Three servo motors drive a robot's wrist through gears in the rear of its forearm. This part carries them and closes the greased gear room. Origin: the gears' common axis on the forearm's rear face; y across, z up, mm.

- Forearm: six M12 at (±112, 200), (±186, 110), (±24, −136); 12 mm pins at (±158, 160), the one at +158 a diamond pin. The rounded opening reaches 181 to the sides, 186 to the top, 114 below.
- Motors: axes 140 from the origin at 90°, 196° and −16°; pilot 114.3, four M12 on 200. 32 kg and 76 Nm peak each. The gears mesh at this distance.
- A gear's tail bearing, 45 × 58 × 7, sits on the axis, its outer ring held by this part.
- A hood, 526 wide inside, screws on from both sides with M8 at z = −100 and 80.
- Grease must be pumped in low down. 400 a year.

Everything here lies in one plane, so a flat plate does the job. It is laser-cut from 25 mm S355, with the precise bores milled afterwards. A casting would need a pattern and the same milling.

The thickness comes from the threads. The motors' M12 threads are 25 mm long, about two diameters, and the hood's M8 fit into the plate's edge. The plate is 524 mm wide, which leaves 1 mm on each side. At 526 mm, just what the hood measures inside, nothing would be left for tolerances and paint, and the hood might not slide over it. The M8 screws draw the hood's sides in.

Gear mesh depends on where the motors sit. The three pilots, 0.12 mm over the motors' spigots, are therefore bored in one set-up with the tail bearing's seat and the two pin holes, which place the plate on the forearm. All of them can be reached from the forearm's side.

The tail bearing gets a blind seat, 7.2 mm deep, with a relief behind it. 16 mm of solid steel remains, so no grease escapes there. Four of the twelve motor threads run through into the gear room, so their screws go in with thread locker, which seals them. Flange sealant closes the joint with the forearm, and an O-ring on each motor's spigot closes its pilot. A threaded hole at z = −108 takes the grease nipple.

The part in CadQuery (millimetres):

```python
"""Motor plate. X here is the brief's y, and Y its z; Z runs rearward from the forearm's face."""

import math
import cadquery as cq

LEAD_IN = 0.8
PLAY = 0.06
PILOT_PLAY = 0.12
HOOD_PLAY = 1  # on each side, so that the hood slides over the plate
SHEET = 2
EDGE_BREAK = 0.4
PITCH = {4: 0.7, 6: 1, 8: 1.25, 10: 1.5, 12: 1.75, 16: 2, 20: 2.5}
CLEAR = {4: 4.5, 6: 6.6, 8: 9, 10: 11, 12: 13.5, 16: 17.5, 20: 22}
MODULE = 2.5
MOTOR_PILOT = 114.3
MOTOR_PCD = 200
PLATE_T = 25
WRIST_HOOD = [(-265, 108), (-265, 368), (-108, 525), (108, 525), (265, 368), (265, 108)]
PINION_TEETH = 28
WHEEL_TEETH = 84
WRIST_OFFSET = MODULE * (PINION_TEETH + WHEEL_TEETH) / 2
ROLL, PITCHING, TWIST = 196, -16, 90  # the angles at which the motors sit
INNER_BEARING = (45, 58, 7)


def polar(r, angle, centre=(0, 0)):
    return centre[0] + r * math.cos(math.radians(angle)), centre[1] + r * math.sin(math.radians(angle))


def circle_of(pcd, count, first=0, centre=(0, 0)):
    return [polar(pcd / 2, first + 360 * k / count, centre) for k in range(count)]


def facing(way, x=0, y=0, z=0):
    """The plane through a point that looks along an axis."""
    normal = tuple((way[1] == axis) * int(way[0] + "1") for axis in "XYZ")
    return cq.Plane((x, y, z), (0, 1, 0) if way[1] == "X" else (1, 0, 0), normal)


def spin(half_section):
    """Revolves a half section (r, z) about Z."""
    return cq.Workplane("XZ").polyline(half_section).close().revolve(360, (0, 0, 0), (0, 1, 0))


def holes(face, spots, d, depth, drill, deep):
    """Holes finished to d down to their depth, in a drilled hole that goes deeper."""
    point = drill / 2 * math.tan(math.radians(20))
    tool = spin([(0, -deep - point), (drill / 2, -deep), (drill / 2, -depth), (d / 2, -depth), (d / 2, 0), (0, 0)]).val()
    return cq.Workplane(face).pushPoints(spots).eachpoint(lambda seat: tool.moved(seat), True)


def tapped(face, spots, d, depth):
    return holes(face, spots, d, depth, round(d - PITCH[d] + 0.001, 1), depth + 3 * PITCH[d])


def reamed(face, spots, d, depth):
    return holes(face, spots, d, depth, d - 0.25, depth + 1)


PLATE_SCREWS = [(s * y, z) for s in (-1, 1) for y, z in ((112, 200), (186, 110), (24, -136))]
PLATE_DOWELS = [(s * 158, 160) for s in (-1, 1)]
BEARING_PLAY = PLAY / 3
WRIST_MOTORS = [polar(WRIST_OFFSET, motor_at) for motor_at in (ROLL, PITCHING, TWIST)]
MOTOR_SCREWS = [screw for spot in WRIST_MOTORS for screw in circle_of(MOTOR_PCD, 4, 45, spot)]
PLATE_HALF, WRIST_HOOD_SCREWS = WRIST_HOOD[-1][0] - SHEET - HOOD_PLAY, (-100, 80)
ELBOW_PORT = (0, -108)  # low at the back; the grease rises through all three meshes to the outlet, high at the front

# Blank
half = [(150, -153), (PLATE_HALF, -138), (PLATE_HALF, 114), (105, 271)]
plate = (
    cq.Workplane("XY")
    .polyline(half + [(-x, y) for x, y in half[::-1]])
    .close()
    .extrude(PLATE_T)
    .edges("|Z")
    .fillet(12)
    .faces("<Z or >Z")
    .edges()
    .chamfer(EDGE_BREAK)
)

# Motor pilots, screw holes, motor threads and grease way
plate = (
    plate.faces(">Z")
    .workplane(origin=(0, 0, 0))
    .pushPoints(WRIST_MOTORS)
    .hole(MOTOR_PILOT + PILOT_PLAY)
    .pushPoints(PLATE_SCREWS)
    .hole(CLEAR[12])
    .pushPoints(MOTOR_SCREWS)
    .hole(12)
    .pushPoints([ELBOW_PORT])
    .hole(6)
    .faces(">Z")
    .edges(cq.selectors.RadiusNthSelector(-1))
    .chamfer(LEAD_IN)
)

# Bearing seat and relief
seat_r, seat_h = (INNER_BEARING[1] + BEARING_PLAY) / 2, INNER_BEARING[2] + 0.2
relief_r, relief_h = 54 / 2, INNER_BEARING[2] + 2
plate = plate.cut(
    spin([
        (0, 0), (seat_r + LEAD_IN, 0), (seat_r, LEAD_IN), (seat_r, seat_h),
        (relief_r, seat_h), (relief_r, relief_h), (0, relief_h),
    ])
)

# Dowel holes, grease thread and hood threads
plate = plate.cut(reamed(facing("-Z"), [(x, -y) for x, y in PLATE_DOWELS], 12, 13))
plate = plate.cut(tapped(facing("+Z", z=PLATE_T), [ELBOW_PORT], 8, 10))
for way, s in (("-X", -1), ("+X", 1)):
    side = facing(way, s * PLATE_HALF, 0, PLATE_T / 2)
    plate = plate.cut(tapped(side, [(y, 0) for y in WRIST_HOOD_SCREWS], 8, 14))

result = plate
```
